A kettle's spout cap turns on this screw, some 15,000 times in its life, in steam and under up to 20 N from the thumb. From the outer face of the handle's near cheek, it enters a 90° countersink 6.8 mm across and a 3.2 mm bore, crosses the cap's arm between 8.5 and 18.5 mm deep, where the hole is 3.1 mm and the gap between the cheeks 10.5 mm, and ends in an M3 lock nut held from turning at 22 to 26 mm. The handle is 27 mm wide and nothing may stand out from either side; 60,000 a year.

A thread turning in the cap's hole would file it out, so the 3 mm shank stays plain right through the arm and only its end is rolled to M3. If all 20 N act in the middle of the 10.5 mm gap, bending is 20 × 10.5 / 4 = 53 N mm, or 20 MPa on a 3 mm round. That is light work for stainless steel 304, which also stands the steam.

The head is a 90° cone, 6 mm across with a 0.25 mm rim, and lies 0.2 mm below the cheek. At 26.8 mm overall, the tip passes the nut by 1 mm and ends flush with the far side. A 0.4 mm chamfer helps it find the nut.

The nut cannot turn, so the screw is driven from the head, by a cross recess 3 mm wide and 1.2 mm deep. Cold heading forms head and recess together.

CAD program (OpenSCAD, mm):

```openscad
// Pivot screw. Its head's face is at z = 0, 0.2 mm below the near cheek's outer face, and its tip points to -Z.

$fn = 96;

HALF_W = 13.5;
PIVOT_D = 3;
PIVOT_HEAD_D = 6;
PIVOT_RIM = 0.25;
PIVOT_SUNK = 0.2;
PIVOT_POINT = 0.4;
// No. 1 cross recess, with straight walls
CROSS_L = 3;
CROSS_W = 0.7;
CROSS_DEPTH = 1.2;
PIVOT_L = 2 * HALF_W - PIVOT_SUNK;

eps = 0.01;

module cross() {
    translate([0, 0, -CROSS_DEPTH])
        linear_extrude(CROSS_DEPTH + eps) {
            square([CROSS_L, CROSS_W], center = true);
            square([CROSS_W, CROSS_L], center = true);
        }
}

module screw() {
    difference() {
        rotate_extrude()
            polygon([
                [0, 0],
                [PIVOT_HEAD_D / 2, 0],
                [PIVOT_HEAD_D / 2, -PIVOT_RIM],
                [PIVOT_D / 2, -PIVOT_RIM - (PIVOT_HEAD_D - PIVOT_D) / 2],  // 90 degree countersunk head
                [PIVOT_D / 2, -PIVOT_L + PIVOT_POINT],
                [PIVOT_D / 2 - PIVOT_POINT, -PIVOT_L],
                [0, -PIVOT_L],
            ]);
        cross();
    }
}

screw();
```
